This part joins a round fan to the square filter frame of a cabinet fan unit and spreads the suction over the mat. Yearly need: 30,000.

Heights count from the frame's back; angles run from x toward y about the fan's axis.
- Frame: opening 190 x 184 mm, 3.5 mm screws at x = ±103, y = ±60.
- Fan: inlet ring 138 outside, 134 bore, up to 1 kg, its face 25 to 35 mm from the frame. Two M3 shoulder screws at radius 81, at 55° and 235°, stop 7.7 mm behind that face and pull with up to 300 N each.
- Terminal block at 130°: two 6 mm feet at radius 100.5, 11.5 apart, stand 5.5 mm below the fan's face; 2.9 mm screws reach 17 mm below it. Three leads pass under it at 11.5 mm spacing.
- Lead anchors: a 4.6 mm bundle at radius 78.5, 113°; a 2.3 mm lead at radius 80.5, 149°.

Everything must pass a 223 mm square cutout.

Air has to gather from a 190 x 184 mm opening into a 134 mm bore. A flat 32° cone does that within 28.5 mm of depth. It is moulded in PC-ABS V0 with 2 mm walls, and everything is shaped for a straight pull.

The flange is 214 x 220 mm, so it passes the cutout. A collar 2.5 mm high centres the fan's ring with 0.3 mm of play all round.

The shoulder screws decide the two posts: they rise 7.7 mm above the deck and hold M3 brass inserts. Two ribs, 1.8 mm thick, tie each post to the cone and to the fan's seat. At the low end of the washers' pull, 150 N, a post still lifts by an estimated 0.2 to 0.3 mm, which is to be tested.

Each lead gets a gutter 6 mm wide and 3 mm deep under the terminal. A small bridge takes a cable tie for the bundle, and a clip with two jaws holds the single lead. Both are cored through the deck, which avoids slides but leaves small openings to cabinet air.

CAD program (CadQuery, mm):

```python
"""Adapter."""

from math import radians, tan
import cadquery as cq

WALL, DRAFT = 2, 1  # mouldings
FACE = 250
FLANGE_W, FLANGE_H, FUNNEL_W, FUNNEL_H = 214, 220, 197, 191
SHELF, DECK, DECK_R, CONE_ANGLE = 13.5, 28.5, 88.5, 32
POST_R, RIB_DEPTH, INSERT_D, INSERT_LENGTH = 4.2, 20, 4, 8  # ribbed posts with M3 inserts for the fan's screws
FAN_DEPTH = 55
HOLE_R = 81
BORE_R = 67
RING_R = 69
FAN_TURN, EAR_ANGLE = 100, -45  # the strut that carries the leads is the fan's x axis
SHOULDER, WAVE = 50, 0.7  # shoulder screws ISO 7379 4 x 50 seat on the inserts and leave this gap for their wave washers
GUARD_EYE = 2
TERMINAL_ANGLE, TERMINAL_R, POLE_PITCH = 40, 97.5, 11.5
FOOT_R = 3
FOOT_Z = -5.5
TERMINAL_POLES = [cq.Location((x, 0, 0)) for x in (-POLE_PITCH, 0, POLE_PITCH)]
TERMINAL_SCREWS = [cq.Location((x, 3, 0)) for x in (-POLE_PITCH / 2, POLE_PITCH / 2)]
TERMINAL_SEAT = cq.Location((0, 0, 0), (0, 0, 1), TERMINAL_ANGLE) * cq.Location((0, TERMINAL_R, 0))
TRUNK_R = 78.5
BRIDGE_LENGTH, BRIDGE_W, BRIDGE_H, TUNNEL_W, TUNNEL_H = 9, 4, 3.6, 5, 1.8  # on the adapter's deck, for a cable tie of 3.6 x 1.2
BRIDGE_SEAT = cq.Location((0, 0, 0), (0, 0, 1), FAN_TURN + 13) * cq.Location((TRUNK_R, 0, 0))
GUTTER_W, GUTTER_R, GUTTER_DEPTH, GUTTER_Y = 6, 14, 3, -10.5  # room for each lead to bend under its pole
CLIP_LENGTH = 6
CLIP_H = 3.8
CLIP_SLOT = 2.8
CLIP_SEAT = cq.Location((0, 0, 0), (0, 0, 1), TERMINAL_ANGLE + 109) * cq.Location((80.5, 0, 0))
POST = FAN_DEPTH + GUARD_EYE + WAVE - SHOULDER


def placed(body, places):
    """A copy of the body at each place."""
    return cq.Workplane().newObject([body.val().moved(place) for place in places])


def turned(*profile):
    """The solid of revolution of an outline of corners (r, z)."""
    return cq.Workplane("XZ").polyline(profile).close().revolve(360, (0, 0, 0), (0, 1, 0))


def funnel(inset):
    """A flat cone cut square, its lower corners filled out to a shelf; inset gives the room inside."""
    edge, top = DECK_R - inset / 4, DECK - inset
    shelf = cq.Workplane(origin=(0, -FACE / 2, 0)).box(FACE, FACE / 2, SHELF - inset, centered=(True, False, False))
    outline = (
        cq.Sketch()
        .rect(FUNNEL_W - 2 * inset, FUNNEL_H - 2 * inset)
        .vertices(">Y")
        .fillet(22 - inset)
        .reset()
        .vertices("<Y")
        .fillet(4 - inset)
        .reset()
    )
    return (
        turned((0, 0), (edge + top / tan(radians(CONE_ANGLE)), 0), (edge, top), (0, top))
        .union(shelf)
        .intersect(cq.Workplane().placeSketch(outline).extrude(DECK, taper=DRAFT))
        .faces(">Z")
        .edges()
        .fillet(6 - inset)
    )


def deck_block(seat, length, height):
    block = cq.Workplane(origin=(0, 0, DECK - WALL)).rect(BRIDGE_W, length).extrude(WALL + height, taper=5)
    return placed(block, [seat])


def gutters(wall):
    """A round-bottomed dent in the deck's edge under each pole; wall gives the plastic behind them."""
    radius, half, corner = GUTTER_R + wall, GUTTER_W / 2 + wall, 1.5 + wall
    section = (
        cq.Sketch()
        .polygon([(0, -half - 2), (radius, -half), (radius, half), (0, half + 2), (0, -half - 2)])
        .vertices(">X")
        .fillet(corner)
        .reset()
    )
    dent = (
        cq.Workplane("XZ")
        .placeSketch(section)
        .revolve(360, (0, 0, 0), (0, 1, 0))
        .rotate((0, 0, 0), (0, 1, 0), -90)
        .translate((0, GUTTER_Y, DECK + GUTTER_R - GUTTER_DEPTH))
    )
    return placed(dent, [TERMINAL_SEAT * pole for pole in TERMINAL_POLES])


terminal_holes = [TERMINAL_SEAT * place * cq.Location((0, 0, DECK + FOOT_Z)) for place in TERMINAL_SCREWS]
fan_holes = [
    cq.Location((0, 0, 0), (0, 0, 1), FAN_TURN + EAR_ANGLE + turn) * cq.Location((HOLE_R, 0, DECK))
    for turn in (0, 180)
]

# carry the pull of each fan screw to the fan's seat and the cone
ribs = (
    cq.Workplane(cq.Plane(origin=(0, 0, DECK), xDir=(1, 0, 0), normal=(0, 0, -1)))
    .rarray(2 * (BORE_R + 1 + 30), 2 * POST_R - 1, 2, 2)
    .rect(60, 1.8)
    .extrude(RIB_DEPTH, taper=0.6)
    .rotate((0, 0, 0), (0, 0, 1), FAN_TURN + EAR_ANGLE)
    .intersect(funnel(WALL / 2))
)

flange = (
    cq.Sketch()
    .rect(FLANGE_W, FLANGE_H)
    .vertices()
    .fillet(3)
    .reset()
    .rarray(206, 120, 2, 2)
    .circle(1.9, mode="s")
    .reset()
)
adapter = (
    cq.Workplane()
    .placeSketch(flange)
    .extrude(WALL)
    .union(funnel(0))
    .edges(cq.selectors.BoxSelector((-100, -100, WALL - 0.1), (100, 100, WALL + 0.1), boundingbox=True))
    .fillet(0.8)
    .cut(funnel(WALL).cut(gutters(WALL)))
    .cut(gutters(0))
)

# The tie bridge's tunnel and the earth clip's narrowing slot are cored through the deck; the mould's halves shut at 5 degrees.
lead_in = cq.Workplane().box(BRIDGE_W, 2, 2).rotate((0, 0, 0), (1, 0, 0), 45).translate((0, 0, DECK + CLIP_H))
adapter = (
    adapter.union(deck_block(BRIDGE_SEAT, BRIDGE_LENGTH, BRIDGE_H))
    .union(deck_block(CLIP_SEAT, CLIP_LENGTH, CLIP_H))
    .cut(deck_block(BRIDGE_SEAT, TUNNEL_W, TUNNEL_H))
    .cut(deck_block(CLIP_SEAT, CLIP_SLOT, CLIP_H))
    .cut(placed(lead_in, [CLIP_SEAT]))  # the clip's lead-in
    .union(ribs)
)

# a collar centres the fan, and the inlet is bevelled
collar = turned((RING_R + 0.3, DECK), (RING_R + 2, DECK), (RING_R + 1.9, DECK + 2.5), (RING_R + 0.5, DECK + 2.5))
inlet = turned((0, DECK - WALL), (BORE_R + 1, DECK - WALL), (BORE_R, DECK - 1), (BORE_R, DECK), (0, DECK))
adapter = adapter.union(collar).cut(inlet)

post = turned((0, -4), (POST_R - 0.1, -4), (POST_R, 0), (POST_R + 0.15, 0), (POST_R, POST), (0, POST))
post_hole = (
    cq.Workplane(origin=(0, 0, POST - INSERT_LENGTH - 1.5)).circle(INSERT_D / 2).extrude(INSERT_LENGTH + 1.5)
)
adapter = adapter.union(placed(post, fan_holes)).cut(placed(post_hole, fan_holes))

# a socket for each of the terminal's feet
socket = turned(
    (0, -13.5),
    (2.9, -13.5),
    (3.2, -5.5),
    (FOOT_R + 1.1, -5),
    (FOOT_R + 1, 1.2),
    (FOOT_R, 1.2),
    (FOOT_R - 0.1, 0),
    (0, 0),
)
foot = turned((0, -12), (1.05, -12), (1.2, 0), (FOOT_R - 0.1, 0), (FOOT_R, 1.2), (0, 1.2))
adapter = adapter.union(placed(socket, terminal_holes)).cut(placed(foot, terminal_holes))

result = adapter
```
